- Closes the rear of a robot's spring balancer and holds the tube that guides its rod.
- Datum: the shell's rear end face, on its axis.
- Shell: 348 mm flange, 300 mm bore finished 8 mm deep, twelve M8 threads on a 324 mm circle.
- Guide tube: its end, 35.06 mm across, is pressed into this part and must stand true to the shell's bore.
- Piston: its back stands 4.5 mm inside the datum when the arm is upright.
- Load: in service the springs push on the shell's other end. With the rod unpinned, they push the piston against this part with 12 kN.
- A fitter must be able to take that force off the rod's pin from outside.
- Water and spatter outside.
- 600 a year.

What sizes this cover is the day the rod is unpinned, not its normal work. Then 12 kN come on it, 1 kN for each of the twelve M8 screws.

It is a disc 348 mm across and 20 mm thick, with a spigot 4 mm high. The spigot is 299.9 mm in the 300 mm bore, so it centres the guide tube, and it ends 0.5 mm short of the piston.

Flange and spigot together make the 35 mm bore 24 mm long, of which the 22 mm between its chamfers grip the tube.

Two M12 threads go through the cover on a 210 mm circle. Long screws in them push the piston forward and hold the springs, 6 kN each, while the rod's pin goes in or out. The 24 mm of thread is twice the screw's diameter. Short screws close the holes in service.

The closed cover keeps the longest spring 110 mm short of its free length, and the M8 screws reach only 15 mm into the shell. Taken out with the rod unpinned, they let the springs throw the cover off, so it is closed and opened only in a guarded press. A warning in letters 8 mm high says so on the cover itself. It is stamped 0.5 mm deep into the outer face, above the tube, so that it still reads under the paint.

Every important face is round, so it is turned from a sawn disc of C45, then drilled, tapped, stamped and painted.

The part in CadQuery (millimetres):

```python
"""Balancer cover. Its axis is z, with +z into the shell; the datum, the shell's rear end face, lies at z = -275."""

import cadquery as cq

CLEARANCE = {8: 9.0}  # ISO 273

SHELL_REAR = -275
SHELL_BORE = 300
SHELL_FLANGE = 348
GUIDE_D = 36
# Stamped into the outer face, upright on the robot: each line's height over the axis, and its words
WARNING = [(85, "DANGER: 12 kN SPRINGS"), (70, "TAKE COVER OFF ONLY"), (55, "IN A GUARDED PRESS")]
LETTER_HEIGHT, STAMP_DEPTH = 8, 0.5

lead = 1  # chamfer of the bore, spigot and flange
outer_face = SHELL_REAR - 20
inner_face = SHELL_REAR + 4
flange_r = SHELL_FLANGE / 2
spigot_r = (SHELL_BORE - 0.1) / 2
bore_r = (GUIDE_D - 1) / 2

# Half section, from corners (radius, z)
profile = [
    (bore_r + lead, outer_face),
    (flange_r - lead, outer_face),
    (flange_r, outer_face + lead),
    (flange_r, SHELL_REAR - lead),
    (flange_r - lead, SHELL_REAR),
    (spigot_r, SHELL_REAR),
    (spigot_r, inner_face - lead),
    (spigot_r - lead, inner_face),
    (bore_r + lead, inner_face),
    (bore_r, inner_face - lead),
    (bore_r, outer_face + lead),
]
piece = cq.Workplane("XZ").polyline(profile).close().revolve(360, (0, 0, 0), (0, 1, 0))

# Clearance holes for the M8 shell bolts, and M12 threads for the jack bolts
shell_bolts = (
    cq.Workplane("XY", origin=(0, 0, outer_face - 1))
    .polarArray(162, 15, 360, 12)
    .circle(CLEARANCE[8] / 2)
    .extrude(30)
)
jack_bolts = (
    cq.Workplane("XY", origin=(0, 0, outer_face - 1))
    .pushPoints([(105, 0), (-105, 0)])
    .circle(12 / 2)
    .extrude(30)
)
piece = piece.cut(shell_bolts).cut(jack_bolts)

for height, words in WARNING:
    line = cq.Plane(origin=(0, height, outer_face), xDir=(-1, 0, 0), normal=(0, 0, -1))
    # a font's size is about 1.4 times its capitals' height
    letters = cq.Workplane(line).text(words, 1.4 * LETTER_HEIGHT, -STAMP_DEPTH, combine=False)
    piece = piece.cut(letters)

result = piece
```
